A drone's satellite receiver and compass must stand well above the hub's power leads, and this post carries them. Measured from the post's lower end, the foot below has a 5.1 mm socket, 11 mm deep, with a 1.6 mm cross hole at 3.5 mm. The compass head above has a 5.3 mm socket that covers the post from 105 to 115 mm, with a parallel cross hole at 111.5 mm. Pins of 1.5 mm through both holes keep the compass's heading. The head weighs up to 50 g, with its centre near 120 mm, and sees 3 g sideways. The post must not disturb the compass or the reception. It works outdoors, and 25 are needed a year.

Steel would disturb the compass, so I use phenolic laminate tube, which is neither magnetic nor conducting. It is sawn to 115 mm.

The outside is 5 mm, which leaves a bond line in both sockets. The bore is 3 mm. At 3 g the head pushes with 1.5 N, 109 mm above the foot's mouth: 160 N·mm / 10.7 mm³ = 15 MPa, which the laminate bears easily.

The two 1.6 mm cross holes, 3.5 mm from each end, are drilled in one jig. Their angle to each other sets the compass's heading, so they must not be drilled in separate set-ups. Both lie inside the sockets, where the tube is supported.

The model, in build123d:

```python
"""Mast."""

from build123d import *

GLUE = 0.1  # bond line between machined faces, on the diameter
MAST_D = 5
MAST_BORE = 3
MAST_L = 115
MAST_PIN_D = 1.5
MAST_PIN_ZS = (3.5, MAST_L - 3.5)


def sleeve(d, bore, length):
    with BuildPart() as p:
        with BuildSketch():
            Circle(d / 2)
            Circle(bore / 2, mode=Mode.SUBTRACT)
        extrude(amount=length)
    return p.part


with BuildPart() as p:
    add(sleeve(MAST_D, MAST_BORE, MAST_L))
    with Locations(*[(0, 0, z) for z in MAST_PIN_ZS]):
        Cylinder((MAST_PIN_D + GLUE) / 2, 2 * MAST_D, rotation=(90, 0, 0), mode=Mode.SUBTRACT)

result = p.part
```
